- Hollow motor shaft of a robot joint: 2,400 rpm, 6.8 N m peak, 285 N thrust either way.
- Datum: the rear face of the gear's oval cam; positions count toward the tail.
- Cam: 13.5 mm long, bore 28 mm with two flats 26.4 mm apart, held by a 28 × 1.5 circlip.
- Lip seal for a 30 mm shaft at 2.5 to 6.5 mm; bearing 30 × 42 × 7 from 7.3 mm.
- Rotor: bore 44 mm, 28 mm long, from 14.8 mm, bonded.
- Bearing 40 × 52 × 7 from 51.3 mm, which takes the thrust; snap ring behind it.
- Brake disc at 67.3 to 72.8 mm: bore 39 mm, flats 37 mm apart.
- In the tail: a bearing 20 × 27 × 4 from 71.3 mm. An encoder ring on the end face at 76.3 mm holds it in with a 1 mm pilot and three M2.5 screws on a 33 mm circle.
- A 22 mm tube turns inside.
- 1,000 a year, two in each arm.

The tube inside sets the bore at 23 mm, and the cam's 28 mm bore leaves little wall round it. At the flats 1.7 mm remains. Peak torque there gives less than 5 MPa of shear, so hardness matters more than strength: the seal's lip runs at π × 0.03 × 40 = 3.8 m/s. The shaft is turned from 42CrMo4 tube, hardened and ground.

The diameters step so that each part slides on from its own end. Cam, front bearing and rotor come from the nose, and the rotor stops against a 47 mm collar. The rear bearing comes from the tail, against a shoulder, and the snap ring locks it so that it takes thrust both ways.

The cam's seat is ground to 28.03 mm for a press fit, and its flats carry the torque. The rotor's seat is 43.95 mm, which leaves a 0.025 mm glue line. Flats on the tail drive the brake disc.

The model, in CadQuery:

```python
"""Shoulder motor shaft. Z runs toward the tail from the joint's output face; the brief's datum, the cam's rear face, lies at z = 90.5."""

import cadquery as cq

CENTRING = 0.005  # a side: the seats that centre the gear's mesh, its bearings and the encoder rings; housing and casing are warmed to take theirs
BOND = 0.025  # a side: glue line of stators, rotors, cable tubes and link rings; also the play, without glue, of both pairs of flats and of the brake disc's seat
BEARING_GRIP = 0.005  # a side: k5 journals
CAM_GRIP = 0.015  # a side: the wave generator on its ground seat, still tight at the top of an H7 bore
LEAD = 0.5  # lead-in chamfer
EDGE = 0.3  # broken edge
PITCH = {2: 0.4, 2.5: 0.45, 3: 0.5, 4: 0.7, 5: 0.8, 6: 1, 8: 1.25, 10: 1.5}
DRILL_POINT = 0.3  # height of a 118 degree point, in diameters
RING_SCREW_ANGLE = 90  # clear of the shaft's flats
END_GAP = 1  # behind the wave generator
RING_GAP = 0.5  # from brake to motor encoder ring, and from that to the output's ring
WASHER_TRAVEL = 0.3  # left in the wave washer, for the growth of shaft and casing
SNAP_T = 1.5
SNAP_DEPTH = 0.5
SNAP_PLAY = 0.1
RING_PILOT = 1  # of the motor encoder ring, in the shaft

# output flange
socket_z = 18.5
web_z = socket_z + 8
# crossed roller bearing, which its maker drills to suit the gear
spacer_z = web_z + 15
# strain wave gear, with the ring gear and cup of the CSG-2A component sets
boss_z = spacer_z - 1
ring_z = boss_z + 34
plate_z = ring_z + 17
# motor cartridge
stack = 28
winding_h = 6
rotor_bore_r = 22
front_bore_r, front_wide = 30 / 2, 7  # 6806: floats on the wave washer
rear_bore_r, rear_wide = 40 / 2, 7  # 6808: held both ways, against the wave generator's thrust
seal_w = 4
lip_t = 1.5
washer_t = 0.5
washer_z = plate_z + lip_t + seal_w
front_z = washer_z + washer_t + WASHER_TRAVEL
stack_z = front_z + front_wide + 0.5
bottom_z = stack_z + stack + winding_h + 1
brake_z = bottom_z + 6
rear_z = bottom_z + lip_t
snap_z, snap_land = rear_z + rear_wide, 3.2  # snap_land: of shaft beyond the ring's groove
# hollow shaft and cable tube
shaft_bore_r = 11.5
nose_r, flats = 14, 26.4
clip_t, clip_groove_d, clip_groove_w, clip_edge = 1.5, 26.6, 1.6, 2.5  # DIN 471. clip_edge: of shaft beyond the groove
cam_z = plate_z - END_GAP  # the wave generator lies between this shoulder and the circlip
clip_z = cam_z - 13.5
nose_z = clip_z - clip_t - clip_edge
tail_r, tail_flats = 19.5, 37
shoulder_r, rotor_collar_r, rear_shoulder_r = 16.5, 23.5, 21.8
steady_bore_r, steady_outer_r, steady_wide = 20 / 2, 27 / 2, 4  # 6704: carries the tube's end, in the shaft's tail
# brake, encoders and board
brake_end = brake_z + 20
shaft_end = brake_end + RING_GAP
steady_z = shaft_end - RING_PILOT - steady_wide
ring_screw, ring_screw_r = 2.5, 16.5
ring_thread = 7


def half_section(*corners):
    """The profile that a round piece is revolved from. A corner is (r, z) or (r, z, chamfer)."""
    points = []
    for i, (r, z, *edge) in enumerate(corners):
        corner = cq.Vector(r, z)
        if edge:
            for neighbour in (corners[i - 1], corners[(i + 1) % len(corners)]):
                along = (cq.Vector(neighbour[0], neighbour[1]) - corner).normalized()
                points.append(corner + along * edge[0])
        else:
            points.append(corner)
    return cq.Workplane("XZ").polyline(points).close()


def revolved(section):
    return section.revolve(360, (0, 0, 0), (0, 1, 0))


def drilled_depth(d, thread):
    return thread + 3 * PITCH[d]


def blind_thread(d, thread):
    """What tap drill and tap take out, from z = 0 down."""
    core, depth = d - PITCH[d], drilled_depth(d, thread)
    return revolved(half_section((0, 0), (d / 2, 0), (d / 2, -thread), (core / 2, -thread), (core / 2, -depth), (0, -depth - DRILL_POINT * core)))


def ball_track(bore_r, outer_r):
    """The radius of the balls' circle, and their own."""
    return (bore_r + outer_r) / 2, (outer_r - bore_r) / 4


def outer_ring_bore(bore_r, outer_r):
    pitch, ball = ball_track(bore_r, outer_r)
    return pitch + 0.6 * ball


# From where to where the shaft has two flats, and their width across: under the wave generator, and under the brake disc.
land = snap_z + SNAP_T + snap_land
shaft_flats = [(nose_z, cam_z, flats - 2 * BOND), (land, shaft_end, tail_flats - 2 * BOND)]

# The ground radii: under wave generator, front bearing, rotor, rear bearing and brake disc.
nose, journal, seat = nose_r + CAM_GRIP, front_bore_r + BEARING_GRIP, rotor_bore_r - BOND
rear, tail = rear_bore_r + BEARING_GRIP, tail_r - BOND

inner, rotor_end = front_z + front_wide, stack_z + stack
steady, steady_relief = steady_outer_r + CENTRING, outer_ring_bore(steady_bore_r, steady_outer_r)
shaft_section = half_section(
    (shaft_bore_r, nose_z),
    (nose, nose_z, EDGE),
    (nose, cam_z),
    (journal, cam_z, EDGE / 2),
    (journal, inner),
    (shoulder_r, inner),
    (shoulder_r, stack_z),
    (seat, stack_z, LEAD),
    (seat, rotor_end),
    (rotor_collar_r, rotor_end),
    (rotor_collar_r, rotor_end + 2),
    (rear_shoulder_r, rotor_end + 2),
    (rear_shoulder_r, rear_z),
    (rear, rear_z),
    (rear, land, EDGE / 1.5),
    (tail, land),
    (tail, shaft_end, EDGE),
    (steady, shaft_end, EDGE),
    (steady, steady_z),
    (steady_relief, steady_z),
    (steady_relief, steady_z - LEAD),
    (shaft_bore_r, steady_z - LEAD),
)

# Each groove's floor radius, and from where to where.
snap_groove = (rear_bore_r - SNAP_DEPTH, snap_z - SNAP_PLAY, snap_z + SNAP_T)
# Likewise for the circlip ahead of the wave generator, which takes the cup's pull on it.
clip_groove = (clip_groove_d / 2, clip_z - clip_t, clip_z - clip_t + clip_groove_w)

thread = blind_thread(ring_screw, ring_thread).val()
shaft = revolved(shaft_section)
for floor, low, high in (clip_groove, snap_groove):
    shaft = shaft.cut(cq.Workplane("XY", origin=(0, 0, low)).circle(rear_shoulder_r).circle(floor).extrude(high - low))
for low, high, across in shaft_flats:
    shaft = shaft.cut(cq.Workplane("XY", origin=(0, 0, low)).pushPoints([(across, 0), (-across, 0)]).rect(across, across).extrude(high - low))
shaft = shaft.cut(
    cq.Workplane("XY", origin=(0, 0, shaft_end))
    .polarArray(ring_screw_r, RING_SCREW_ANGLE, 360, 3)
    .eachpoint(lambda place: thread.moved(place), True)
)

result = shaft
```
